- Moving contact of a lamp switch: 1 A, 250 V.
- It rides under a plastic wheel that turns in quarter steps, always the same way, and joins two spring brushes on opposite sides. A quarter turn later it must have left both.
- The wheel offers two opposite quarter-round pads, 8.5 mm radius, each cut back 0.3 mm at its trailing edge. They stand 1.3 mm below the wheel's web. At each pad's leading edge a plastic step goes 0.7 mm further down.
- On each pad is a plastic stud, 1.4 mm diameter, at 4.3 mm radius, in the middle of the quarter. A round collar, 5.0 mm across, stands at the centre.
- The brushes, 0.25 mm thick, rub from below between 6.9 and 8.1 mm radius. Once off the contact they spring up to the web; at least 1 mm of air is wanted.
- Yearly need: 500,000.

The pads lie in one plane, so the contact can be flat: two quarter-round wings joined by a ring, stamped from 0.3 mm brass in a progressive die. Flat stock needs no bending, and the two studs can be hot-staked through 1.5 mm holes.

The wings have 8.3 mm radius, which covers the brushes' track. Their trailing edges run 0.3 mm past the pads. A brush therefore leaves metal directly into air and does not slide over plastic first. It rises 1.6 mm; less the contact and the brush, 1.6 - 0.3 - 0.25 = 1.05 mm of air remains. Thicker sheet on the same pads would take from the brushes' 0.4 mm drop off the plastic steps onto the contact.

The leading edges stop 0.1 mm short of the plastic steps, so the part drops in freely. The ring is 1.05 mm wide round a 5.1 mm hole. Its two sides together have 0.63 mm² of section, or 1.6 A/mm² at 1 A.

The part in FreeCAD (millimetres):

```python
"""Bridge. Flat. Its trailing edges overhang the wheel's pads, so that the brushes snap off the metal into air."""

import math

import FreeCAD as App
import Part
from FreeCAD import Vector

PLAY = 0.2
BRIDGE_T = 0.3
WING_R = 8.3
RING_IN = 2.55
RING_OUT = 3.6
STUD_R = 4.3
STUD_HOLE = 1.5


def wings(radius, lead, trail):
    """Two opposite quarters of a disc, cut back at their leading and trailing edges."""
    quarter = Part.makeBox(radius, radius, BRIDGE_T, Vector(lead, trail, 0))
    opposite = quarter.rotated(Vector(0, 0, 0), Vector(0, 0, 1), 180)
    return (
        quarter.fuse(opposite)
        .common(Part.makeCylinder(radius, BRIDGE_T))
        .fuse(Part.makeCylinder(RING_OUT, BRIDGE_T))
    )


bridge = wings(WING_R, PLAY / 2, 0).cut(Part.makeCylinder(RING_IN, BRIDGE_T))
for angle in (45, 225):
    a = math.radians(angle)
    stud = Vector(STUD_R * math.cos(a), STUD_R * math.sin(a), 0)
    bridge = bridge.cut(Part.makeCylinder(STUD_HOLE / 2, BRIDGE_T, stud))

result = bridge.removeSplitter()
Part.show(result)
```
